Two screws hold a model glider's wings to its foam fuselage. This flat part sits under the wing slot and spreads their pull into the foam above it. The datum is the part's centre.

- Screw axes: 44 mm ahead of the datum and 38 mm behind it, on the centreline.
- A thinner plate with the nuts is glued underneath. Each nut has a 4.2 mm barrel that stands 3 mm above that plate.
- The screws have 4 mm shoulders, which must seat on the ends of the barrels.
- Two servo leads pass through near the datum, each with a plug of 7.9 x 2.5 x 14 mm. They are threaded by hand when the wings are fitted.
- Pull: 40 N in all, upward.
- Keep the pressure on the foam below 0.1 MPa.
- Room: 130 mm long and 60 mm wide.
- 10,000 a year.

The job is to turn two point loads into a low pressure on foam. Plywood is stiff for its weight and takes glue, and a laser cuts the whole outline in one pass.

The thickness is 3 mm, so the nut barrels end flush with the top and the screw shoulders land on metal. The holes are 4.4 mm, to clear the 4.2 mm barrels.

The plate measures 120 x 26 mm, with 1 mm corners. A rounded slot, 30 x 16 mm, lies between the screws, long enough to pass the plugs one after the other without fiddling. It leaves 5 mm of wood on each side. About 2,660 mm² remains against the foam, so 40 N gives 0.015 MPa. The ends reach at least 16 mm beyond the screw axes, which spreads the pull on both sides of each nut.

CAD program (CadQuery, mm):

```python
"""Wing plate."""

import cadquery as cq

WING_SCREWS, WING_SCREW_HOLE = (318, 400), 4.4
PLY = 3
PLATE_Y = (302, 422)
PLATE_W = 26
LEAD_HOLE_Y, LEAD_HOLE = 362, (30, 16)
thickness = PLY

result = (
    cq.Workplane("XY")
    .center(0, sum(PLATE_Y) / 2 - LEAD_HOLE_Y)
    .box(PLATE_W, PLATE_Y[1] - PLATE_Y[0], thickness, centered=(True, True, False))
    .edges("|Z")
    .fillet(1)
    .faces(">Z")
    .workplane(origin=(0, 0, 0))
    .slot2D(*LEAD_HOLE, angle=90)
    .cutThruAll()
    .pushPoints([(0, y - LEAD_HOLE_Y) for y in WING_SCREWS])
    .hole(WING_SCREW_HOLE)
)
```
